Please design the front flap of a battery box that stands at the roadside. It hangs on a 20 mm tube and swings down past level, so that a 45 kg battery slides out over its hinged edge.

All heights and depths are from the tube's axis. The box's front edge is 12.5 mm behind it, the floor's top 13 mm above it and the box's top 322 mm above it. The hinge plates leave 330 mm between them. A fixed tongue, 30 mm wide, comes forward through the flap at 304 to 310 mm height; a pin through the tongue holds the flap shut.

When open level, the flap must not stand above the floor. Battery gas must get out round it. In a braking van the battery may push on it with 220 N. It will be kicked and scratched. Yearly need: 1,500.

A flat plate is enough: 329 x 326 mm in 2 mm 5052-H32, which leaves 0.5 mm at each hinge plate.

The plate's front face lies on the tube, 10 mm behind the axis, so its back face is at 12 mm. Upright, that leaves 0.5 mm to the box's edge for gas. Shut, the flap leans back by its own weight until its top meets the box, so the gap narrows from 0.5 mm at the foot to nothing at the top; gas then leaves along the sides and through the slot, under and beside the tongue. Open level, the same face lies 12 mm above the axis, 1 mm below the floor, and the battery meets no lip on its way out.

The slot for the tongue is 33 x 11 mm, centred 308 mm above the axis. That gives 1.5 mm at each side and below the tongue, and 3.5 mm above it.

Tread bars, up to 31 mm long and 1 mm high, are embossed towards the outside. They stiffen the sheet and hide scratches. They stop about 10 mm above the lower edge, so that the tube is welded to flat metal, and they keep clear of the slot. One punch press cuts the slot and embosses the bars.

The model, in CadQuery:

```python
"""Flap, lying with its outside up: x across, y up the shut flap, z outwards.

The origin is the middle of the back face, 159 mm above the tube's axis and 12 mm behind it.
BOX_Z, TOP_Z, HINGE_Z, FLAP_Z, LUG_Z and SLOT_Z are heights above the ground.
"""

import math
import cadquery as cq

PLATE_T = 6
BOX_W, BOX_D, BOX_H, BOX_Z = 330, 600, 315, 136
SHEET = 2
TOP_Z = BOX_Z + BOX_H
TREAD, TREAD_SHIFT, TREAD_EDGE = 58, cq.Vector(-17, -17), 6.5
BAR_L, BAR_W, BAR_H, BAR_PITCH = 31, 2.8, 1, 8
HEADER_H = 10
HINGE_Z = 129
FLAP_W, FLAP_Z = BOX_W - 1, HINGE_Z - 4
FLAP_H = TOP_Z - FLAP_Z
LUG_W = 30
LUG_Z = TOP_Z - SHEET - HEADER_H - PLATE_T
SLOT_W, SLOT_H, SLOT_Z = LUG_W + 3, 11, LUG_Z + PLATE_T / 2 + 1


def tread(w, h, plain=(), foot=0):
    """The bars of a w x h plate as (x, y, angle, length): whole, or half beside an edge or a plain spot (x, y, r)."""

    def fits(p):
        inside = abs(p.x) < w / 2 - TREAD_EDGE and foot + TREAD_EDGE - h / 2 < p.y < h / 2 - TREAD_EDGE
        return inside and all(math.dist((p.x, p.y), (x, y)) > r for x, y, r in plain)

    bars, cells = [], int(max(w, h) / TREAD) + 2
    for i in range(-cells, cells):
        for j in range(i % 2 - 2 * cells, 2 * cells, 2):
            angle = -45 if i % 2 else 45
            along = cq.Vector(math.cos(math.radians(angle)), math.sin(math.radians(angle))) * BAR_L
            for k in range(-2, 3):
                mid = TREAD_SHIFT + cq.Vector(i, j) * (TREAD / 2) + cq.Vector(-along.y, along.x) * (k * BAR_PITCH / BAR_L)
                for at, share in ((mid, 1), (mid + along * 0.25, 0.5), (mid - along * 0.25, 0.5)):
                    if all(fits(at + along * (share * n / 4)) for n in range(-2, 3)):
                        bars.append((at.x, at.y, angle, BAR_L * share))
                        break
    return bars


def tread_bar(length):
    return cq.Workplane().rect(length + 2 * BAR_H, BAR_W + 2 * BAR_H).extrude(BAR_H, taper=45)


def emboss(plate, bars):
    """Presses the bars up through a flat plate, hollow below and raised above, one slanting row of groups at a time."""
    shapes = {length: tread_bar(length) for length in (BAR_L, BAR_L * 0.5)}
    outlines = {length: bar.faces("<Z").val().outerWire() for length, bar in shapes.items()}
    raised = {length: bar.faces("not <Z").vals() for length, bar in shapes.items()}

    rows = {}
    for x, y, angle, length in bars:
        row = round((x + y - TREAD_SHIFT.x - TREAD_SHIFT.y) / TREAD)
        rows.setdefault(row, []).append((x, y, angle, length))

    faces = plate.faces("#Z").vals()
    for flat, level in ((plate.faces("<Z").val(), 0), (plate.faces(">Z").val(), SHEET)):
        for row in range(-10, 11):
            middle = TREAD_SHIFT + cq.Vector(row, row) * (TREAD / 2)
            band = (
                cq.Workplane()
                .box(TREAD / 2**0.5, 3 * BOX_D, 6 * SHEET)
                .val()
                .moved(cq.Location(middle, cq.Vector(0, 0, 1), 45))
            )
            strips = flat.intersect(band).Faces()
            if strips:
                strip = strips[0]
                holes = strip.innerWires()
                for x, y, angle, length in rows.get(row, []):
                    at = cq.Location(cq.Vector(x, y, level), cq.Vector(0, 0, 1), angle)
                    holes.append(outlines[length].moved(at))
                    faces += [face.moved(at) for face in raised[length]]
                faces.append(cq.Face.makeFromWires(strip.outerWire(), holes))
    return cq.Solid.makeSolid(cq.Shell.makeShell(faces))


def flap_bars():
    return tread(FLAP_W, FLAP_H, [(n * LUG_W / 3, SLOT_Z - FLAP_Z - FLAP_H / 2, 16) for n in (-1, 0, 1)], foot=6)


flap = (
    cq.Workplane()
    .rect(FLAP_W, FLAP_H)
    .moveTo(0, SLOT_Z - FLAP_Z - FLAP_H / 2)
    .rect(SLOT_W, SLOT_H)
    .extrude(SHEET)
)

result = cq.Workplane(obj=emboss(flap, flap_bars()))
```
